This part closes a polypropylene sample tube by hand and carries a bought O-ring, 8.0 mm bore and 0.8 mm cord, which must stay in it when it comes off. Measured down from the neck's rim, the right-hand single-start buttress thread begins at 0.5 mm: 10.7 over the crests, 9.8 at the root, pitch 2.1. The neck's bore is 8.15 at the rim and 8.10 from 2.5 down; a 13 mm collar lies at 8.2 and must stay untouched when the ring is squeezed to 0.6 on the rim. The ring goes hard below -50 °C, yet the tube must hold 95 kPa down to -80; loosened, it is autoclaved at 121 °C. Neighbouring tubes stand at 13.5 mm pitch, with 11 mm free above the collar. Gloved fingers apply up to 200 N mm. We need 5 million a year.

Below -50 °C the ring cannot be trusted, so the cap needs its own seal in the bore. A hollow plug does this: its band, 8.15 to 8.2 mm, is 0.05 mm larger in diameter than the neck's bore. Medical polypropylene shrinks with the neck and bears the autoclave.

Above the band, an 8.2 mm seat stretches the O-ring by 2.5% and holds it without an undercut. The ceiling is 8.6 mm above the skirt's rim: 8.0 of neck plus 0.6 of ring, which leaves 0.2 to the collar.

At this volume the cap is injection moulded on an unscrewing sleeve. The 11.0 mm thread bore has 0.5° of draft, and the thread runs into the roof so that the sleeve can leave. Four ribs in the plug's bore stop the cap turning with it.

The outside is 13.0 mm, with 36 flutes 0.2 deep for gloved fingers; at least 0.63 mm of skirt remains behind them.

CAD program (build123d, mm):

```python
"""Cap. Origin on the axis at the skirt's rim, Z up to the roof; closed, the neck's rim lies at Z = 8.0."""

from math import radians, tan
from build123d import *

NECK_CREST = 10.7
NECK_BORE = 8.1  # where the plug's band begins; it widens to the rim as the band does
NECK_H = 8.2  # rim to collar
RING_CORD = 0.8
RING_SQUEEZE = 0.25  # closed by hand
SKIRT_GAP = 0.2  # closed, the skirt stands clear of the tube's collar and the ring is the stop
NECK_IN = NECK_H - SKIRT_GAP
CAP_D = 13
CAP_H = 9.7
DRAFT = 1.5
CORE_DRAFT = 0.5
EDGE_R = 0.2
RIM_R = 0.15
CEILING = round(NECK_IN + (1 - RING_SQUEEZE) * RING_CORD, 2)
FLUTES = 36
FLUTE_R = 0.65
FLUTE_DEPTH = 0.2
BAND_H = 1.9
FLUTE_END_ANGLE = 55
MOUTH_D = 12.1
MOUTH_H = 1.2
LEAD_IN_H = 0.5
CREST_PLAY = 0.3  # at the mouth; the draft leaves 0.2 at the neck's rim
THREAD_D = NECK_CREST + CREST_PLAY
PLUG_TIP = 1.9
PLUG_D = 7.6
PLUG_BORE = 6.4
TIP_R = 0.2
TAPER_D = 7.8
SEAL_PRESS = 0.05  # on the diameter
SEAL_D = NECK_BORE + SEAL_PRESS
SEAL_START = 5.5
SEAL_RAMP = 0.8
SEAT_D = 8.2  # the O-ring's seat
ROOT_R = 0.25
RIBS = 4
RIB_R = 0.45
RIB_H = 0.3
DIMPLE_D = 2.1
DIMPLE_FLOOR_D = 1.2
DIMPLE_DEPTH = 0.25
PIP_D = 0.7
PIP_H = 0.15
DISH_D = 7
DISH_W = 2
DISH_DEPTH = 0.04


def lean(height, angle=DRAFT):
    """How far a drafted wall moves in over this height."""
    return height * tan(radians(angle))


with BuildPart() as cap:
    # Skirt and roof, with mouth, lead-in and thread bore
    throat = MOUTH_H + LEAD_IN_H
    with BuildSketch(Plane.XZ) as shell:
        Polygon((MOUTH_D / 2, 0), (CAP_D / 2, 0), (CAP_D / 2 - lean(CAP_H), CAP_H), (0, CAP_H), (0, CEILING),
                (THREAD_D / 2 - lean(CEILING - throat, CORE_DRAFT), CEILING), (THREAD_D / 2, throat),
                (MOUTH_D / 2 - lean(MOUTH_H), MOUTH_H), align=None)
        fillet(shell.vertices().group_by(Axis.Y)[0], RIM_R)
    revolve(axis=Axis.Z)

    # Plug: taper, sealing band and the O-ring's seat, with no undercut
    with BuildSketch(Plane.XZ) as plug:
        Polygon((PLUG_BORE / 2, PLUG_TIP), (PLUG_D / 2, PLUG_TIP), (TAPER_D / 2, SEAL_START - SEAL_RAMP),
                (SEAL_D / 2, SEAL_START), (SEAT_D / 2, CEILING - RING_CORD), (SEAT_D / 2, CEILING),
                (PLUG_BORE / 2 - lean(CEILING - PLUG_TIP, CORE_DRAFT), CEILING), align=None)
        fillet(plug.vertices().group_by(Axis.Y)[0], TIP_R)
    revolve(axis=Axis.Z)
    fillet(edges().group_by(Axis.Z)[-2].filter_by(GeomType.CIRCLE), ROOT_R)

    # Blunt ribs in the plug's bore
    with BuildPart(mode=Mode.PRIVATE) as rib:
        Cylinder(RIB_R, CEILING - PLUG_TIP, align=(Align.CENTER, Align.CENTER, Align.MIN))
        fillet(rib.edges().sort_by(Axis.Z)[0], TIP_R)
        split(bisect_by=Plane.YZ, keep=Keep.BOTTOM)
    with PolarLocations(PLUG_BORE / 2 - RIB_H + RIB_R, RIBS):
        with Locations(Location((0, 0, PLUG_TIP + TIP_R / 2), (0, -CORE_DRAFT, 0))):
            add(rib.part)

    # Flutes follow the draft and run out on a slope above the band
    with BuildPart(mode=Mode.PRIVATE) as flute:
        with Locations((FLUTE_R - FLUTE_DEPTH, 0)):
            Cylinder(FLUTE_R, 2 * CAP_H)
        split(bisect_by=Plane.XY.rotated((0, FLUTE_END_ANGLE, 0)))
    with PolarLocations(CAP_D / 2 - lean(BAND_H), FLUTES, start_angle=180 / FLUTES):
        with Locations(Location((0, 0, BAND_H), (0, -DRAFT, 0))):
            add(flute.part, mode=Mode.SUBTRACT)
    fillet(faces().sort_by(Axis.Z)[-1].edges(), EDGE_R)

    # Gate dimple with its pip; the boss under it keeps the roof even
    for level, mode in ((CEILING, Mode.ADD), (CAP_H, Mode.SUBTRACT)):
        with Locations((0, 0, level - DIMPLE_DEPTH / 2)):
            Cone(DIMPLE_FLOOR_D / 2, DIMPLE_D / 2, DIMPLE_DEPTH, mode=mode)
    with Locations((0, 0, CAP_H - DIMPLE_DEPTH + PIP_H / 2)):
        Cylinder(PIP_D / 2, PIP_H)

    # Shallow ring in the top
    with BuildSketch(Plane.XZ):
        with BuildLine():
            arc = SagittaArc(((DISH_D - DISH_W) / 2, CAP_H), ((DISH_D + DISH_W) / 2, CAP_H), -DISH_DEPTH)
            Line(arc @ 1, arc @ 0)
        make_face()
    revolve(axis=Axis.Z, mode=Mode.SUBTRACT)

result = cap.part
```
